Please design the rear cover of a belt housing on an electric cylinder. It is also a mounting face: customers bolt the whole unit to a bracket by it.

Datum is the flat rear face, z = 0, with the rod axis at x = y = 0. The bracket uses four M6 on a 40 mm square, 10 mm deep, and may pull 1,600 N in total. No screw head may stand proud of this face.

The housing's joint face is at z = 7.5. It measures 118 x 60 mm, from x = -30 to 88, and has M4 threads at (0, ±26) and (58, ±26) for pan heads of 8 x 3.1 mm. Its locating holes are 3.9 mm wide and 3.5 deep, at (-25.5, 0) and (83.5, 4). Its walls are 2 mm thick at the joint.

Inside, two pulleys with 17 mm hubs turn at x = 0 and 58.5, their ends at z = 3.5. A belt runs from z = 11.5, 12.3 mm either side of the centre line, and screw heads on the same 40 mm square reach down to z = 15.5. Dust must stay out. Volume is 10,000 a year.

The plate needs deep threads but little metal elsewhere, which suits a die casting in A380 at this volume. Only the rear face is milled, and the cored M6 holes are drilled to 5 mm and tapped.

The floor is 2.5 mm thick, leaving 1 mm to the pulley hubs. Four 12 mm bosses rise to z = 14, which gives 10 mm of thread in holes that end blind at 11.5, so no dust enters there. The bosses stay 1.5 mm below the screw heads, 2 mm inside the housing's walls and clear of the belt.

The M4 heads sit in edge recesses 3.5 mm deep, 0.4 mm below the face, with 4 mm of metal under them. The two screws at x = 0 lie astride the mounting square and take nearly all the pull: 800 / 8.78 = 91 MPa each.

Two cast pegs, 3.5 mm across, locate the plate. One is 4 mm off the middle, so it goes on one way only. The joint is bare metal, as cast on the plate's side: it stops a 1 mm wire, but not fine dust. So the plate as drawn misses that need: a bead of liquid sealant must go round the joint, inside the four screws, when the plate is fitted.

The part in CadQuery (millimetres):

```python
"""Closing plate."""

import math
import cadquery as cq

CORE = {2: 1.6, 3: 2.5, 4: 3.3, 6: 5, 8: 6.8}  # tap drills
CLEAR = {2: 2.4, 3: 3.4, 4: 4.5, 6: 6.6}  # clearance holes
EDGE = 0.3  # chamfer of small bores and tapped holes
STOCK = 0.4  # left on faces that are machined
DRAFT_OUT = 1.2
DRAFT_IN = 2.5
DRAFT_PIN = 3  # cored holes and low walls
CAST_FILLET = 0.8
WALL = 2.5
BOX_L, BOX_W, BOX_R = 118, 60, 4
BOX_X = (BOX_L - BOX_W) / 2  # middle of the box from the rod axis
PLATE_T = 7.5
PLATE_SCREW_X, PLATE_SCREW_Y = (0, 2 * BOX_X), 26
PLATE_SCREWS = [(x, side * PLATE_SCREW_Y) for x in PLATE_SCREW_X for side in (-1, 1)]
RECESS_W, RECESS_DEPTH = (8.6, 12), 3.5  # edge recesses for the screw heads
LUG_D = 7.5  # lugs under the pegs
PEGS = [(-25.5, 0), (2 * BOX_X + 25.5, 4)]  # locate the plate; one is off the middle, so that it goes on one way only
PEG_D = 3.5
PEG_H = 2.5
MOUNT_SQUARE, MOUNT_DEPTH = 40, 10  # M6 mounting holes in the rear face
MOUNT_HOLES = [(sx * MOUNT_SQUARE / 2, sy * MOUNT_SQUARE / 2) for sx, sy in ((1, 1), (-1, 1), (-1, -1), (1, -1))]
MOUNT_BOSS_D, MOUNT_BOSS_H, MOUNT_BOSS_DRILL = 12, 14, 11.5  # the rear holes are blind
PLATE_RIB_W = 2
PLATE_ROOM_R = 1.2


def tapered(sketch, start, end, angle, radius=0):
    """The sketch, drawn at height start and narrowing by the draft angle to height end, where its edge is rounded."""
    prism = cq.Workplane("XY", origin=(0, 0, start)).placeSketch(sketch).extrude(end - start, taper=angle)
    if radius:
        prism = prism.faces(">Z" if end > start else "<Z").edges().fillet(radius)
    return prism


def tapped_hole(size, thread, drilled, mouth=EDGE):
    """What a countersunk, tapped hole takes away above z = 0."""
    steps = [
        (0, 0),
        (size / 2 + mouth, 0),
        (size / 2, mouth),
        (size / 2, thread),
        (CORE[size] / 2, thread),
        (CORE[size] / 2, drilled),
        (0, drilled),
    ]
    return cq.Workplane("XZ").polyline(steps).close().revolve(360, (0, 0, 0), (0, 1, 0))


def disc(d, x, y):
    return cq.Sketch().push([(x, y)]).circle(d / 2).reset()


def tongue(sketch, d, x, y, angle, mode="a"):
    """Adds to the sketch, or cuts from it, a lug of diameter d about (x, y) that runs out toward angle."""
    middle = (x + d * math.cos(math.radians(angle)), y + d * math.sin(math.radians(angle)))
    return sketch.push([middle]).slot(2 * d, d, angle, mode=mode).reset()


def slope(angle):
    return math.tan(math.radians(angle))


def plate_outside():
    """The plate as the cover die forms it, with the rear face machined."""
    outline = cq.Sketch().push([(BOX_X, 0)]).rect(BOX_L, BOX_W).reset().vertices().fillet(BOX_R).reset()
    plate = tapered(outline, PLATE_T, 0, DRAFT_OUT)
    for x, y in PLATE_SCREWS:
        width = RECESS_W[PLATE_SCREW_X.index(x)] + 2 * RECESS_DEPTH * slope(DRAFT_IN)
        recess = tongue(cq.Sketch(), width, x, y, math.copysign(90, y))
        plate = plate.cut(tapered(recess, 0, RECESS_DEPTH, DRAFT_IN))
    return plate


def plate_room():
    """Clears the pulleys' hubs."""
    room = cq.Sketch().push([(BOX_X, 0)]).rect(BOX_L - 2 * WALL, BOX_W - 2 * WALL).reset()
    for x, y in PLATE_SCREWS:
        tongue(room, RECESS_W[PLATE_SCREW_X.index(x)] + 2 * WALL, x, y, math.copysign(90, y), mode="s")
    for x, y in MOUNT_HOLES:
        tongue(room, MOUNT_BOSS_D + 1, x, y, math.copysign(90, y), mode="s")
    for x, y in PEGS:
        tongue(room, LUG_D, x, y, 180 * (x < 0), mode="s")
    corner_y = (MOUNT_SQUARE - MOUNT_BOSS_D - 1) / 2  # the corners beyond this stay solid
    for side in (-1, 1):
        room.push([(-BOX_W / 2, side * (corner_y + BOX_W / 2))]).rect(BOX_W - MOUNT_SQUARE, BOX_W, mode="s").reset()
    room.push([(BOX_X + PLATE_RIB_W, 0)]).rect(PLATE_RIB_W, BOX_W, mode="s").reset()
    room.vertices("(>X or <X or >Y or <Y) exc (>(1,1,0) or >(1,-1,0))").fillet(PLATE_ROOM_R).reset()
    room.vertices(">(1,1,0) or >(1,-1,0)").fillet(BOX_R - WALL).reset()
    return room


def plate_casting():
    plate = plate_outside().cut(tapered(plate_room(), PLATE_T, WALL, DRAFT_PIN, CAST_FILLET))
    for x, y in MOUNT_HOLES:  # bosses for the rear mounting threads
        plate = plate.union(tapered(disc(MOUNT_BOSS_D, x, y), PLATE_T, MOUNT_BOSS_H, DRAFT_PIN, CAST_FILLET))
    for x, y in PEGS:
        plate = plate.union(tapered(disc(PEG_D, x, y), PLATE_T, PLATE_T + PEG_H, DRAFT_PIN, EDGE))
    for x, y in PLATE_SCREWS:
        plate = plate.cut(tapered(disc(CLEAR[4] + STOCK, x, y), PLATE_T, RECESS_DEPTH, DRAFT_PIN))
    return plate


plate = plate_casting()
for x, y in MOUNT_HOLES:  # 4 x M6 on a 40 square
    plate = plate.cut(tapped_hole(6, MOUNT_DEPTH, MOUNT_BOSS_DRILL).translate((x, y, 0)))

result = plate
```
